Each blowing needle of a nitrogen evaporator hangs from a heated gas manifold and must come off by itself for washing. This part joins needle to manifold. Heights are from the manifold's underside.

- Port: M6 x 1 in aluminium 6061-T6, threaded 7 mm deep, then 5 mm bore to a flat floor at 8.5 mm. Gas comes through a 1.5 mm hole in the floor's centre.
- Needle: stainless 316 tube, 2 mm outside and 1.2 mm bore, 155 mm long. Its top end sits 5 mm above the underside.
- Ports are 24 mm apart in both directions.
- Below the manifold it may take up to 9.4 mm; glass tubes come that close underneath.
- Nitrogen at up to 2 bar, about 45 °C.
- Solvent washing and autoclaving. The user refits it with a small spanner, without a torque setting.
- 5000 a year.

The user has no torque setting, so tightness must not decide the seal. I let the hexagon land on the manifold's underside. The nose then stands at 7.7 mm, 0.8 mm short of the port's floor, and squeezes a 2.5 x 1 mm O-ring by 0.2 mm, or 20%, at any pull short of the neck's yield. The tip is 2.6 mm in diameter and 0.6 mm long; it only carries the ring, and ends 0.2 mm clear of the floor. The thread runs from 1.6 to 6.5 mm.

A tip that lands on the floor fails at this: 20 N on a 100 mm spanner is 2 N·m, which presses it down with about 2 / (0.2 x 0.006) = 1,670 N on 3.5 mm², or 470 MPa, while soldered 304 yields near 205 MPa and the port's aluminium near 275 MPa. Tip and floor are crushed, and the squeeze grows with the pull. Under the hexagon some 27 mm² take the same force at 62 MPa. The neck between hexagon and thread, 4.7 mm outside and 2.1 mm inside, is pulled at 120 MPa, or about 150 MPa with the twist. It yields near 2 x 205 / 150 = 2.7 N·m, or 27 N on that spanner; beyond this it stretches and the nose rises. The user's instructions must therefore say to stop as soon as the hexagon lands, since the seal needs no more.

The nose's height is held to ±0.05 mm, and I ask the manifold's designer to hold the port's depth to 8.5 ± 0.05 mm. Together they leave a 1 mm ring between 0.1 and 0.3 mm of squeeze.

The hexagon is 8 mm across flats, which leaves room for a spanner's jaws at 24 mm pitch. The hub ends 9 mm below the manifold.

The needle sits in a 2.1 mm socket, 14 mm deep, and is silver soldered there. That length holds the slender tube straight, and a 1.2 mm bore carries the gas on from the tip.

At 5000 a year this is a turned part from 8 mm hexagon bar, which supplies the flats ready made. 304 stands washing and steam, and takes the solder.

CAD program (CadQuery, mm):

```python
"""Needle hub."""

from math import cos, radians, tan
import cadquery as cq

PORT_DEEP = 8.5
HUB_AF = 8
HUB_H = 9
HUB_THREAD = 6.5
HUB_RELIEF = 1.6
HUB_TIP = (2.6, 0.6)  # the tip carries the O-ring and stays clear of the port's floor
HUB_NOSE = PORT_DEEP - 0.8  # the hexagon lands on the manifold at z = 0, so the nose's height sets the squeeze
NEEDLE_D = 2
NEEDLE_WALL = 0.4
NEEDLE_TOP = 5

hexagon = (
    cq.Workplane("XY", origin=(0, 0, 2 - HUB_H))
    .polygon(6, HUB_AF / cos(radians(30)))
    .extrude(HUB_H - 2)
)

body = (
    cq.Workplane("XZ")
    .polyline([
        (0, -HUB_H),
        (3, -HUB_H),
        (3, 0),
        (4.7 / 2, 0),
        (4.7 / 2, HUB_RELIEF),
        (3, HUB_RELIEF),
        (3, HUB_THREAD - 0.65),
        (4.7 / 2, HUB_THREAD),
        (4.7 / 2, HUB_NOSE),
        (HUB_TIP[0] / 2, HUB_NOSE),
        (HUB_TIP[0] / 2, HUB_NOSE + HUB_TIP[1]),
        (0, HUB_NOSE + HUB_TIP[1]),
    ])
    .close()
    .revolve(360, (0, 0), (0, 1))
)

# the needle's socket, with a 118 degree drill point that runs into the bore
socket_r = (NEEDLE_D + 0.1) / 2
bore_r = NEEDLE_D / 2 - NEEDLE_WALL
bore = (
    cq.Workplane("XZ")
    .polyline([
        (0, -HUB_H),
        (socket_r, -HUB_H),
        (socket_r, NEEDLE_TOP),
        (bore_r, NEEDLE_TOP + (socket_r - bore_r) / tan(radians(118 / 2))),
        (bore_r, PORT_DEEP),
        (0, PORT_DEEP),
    ])
    .close()
    .revolve(360, (0, 0), (0, 1))
)

result = hexagon.union(body).cut(bore)
```
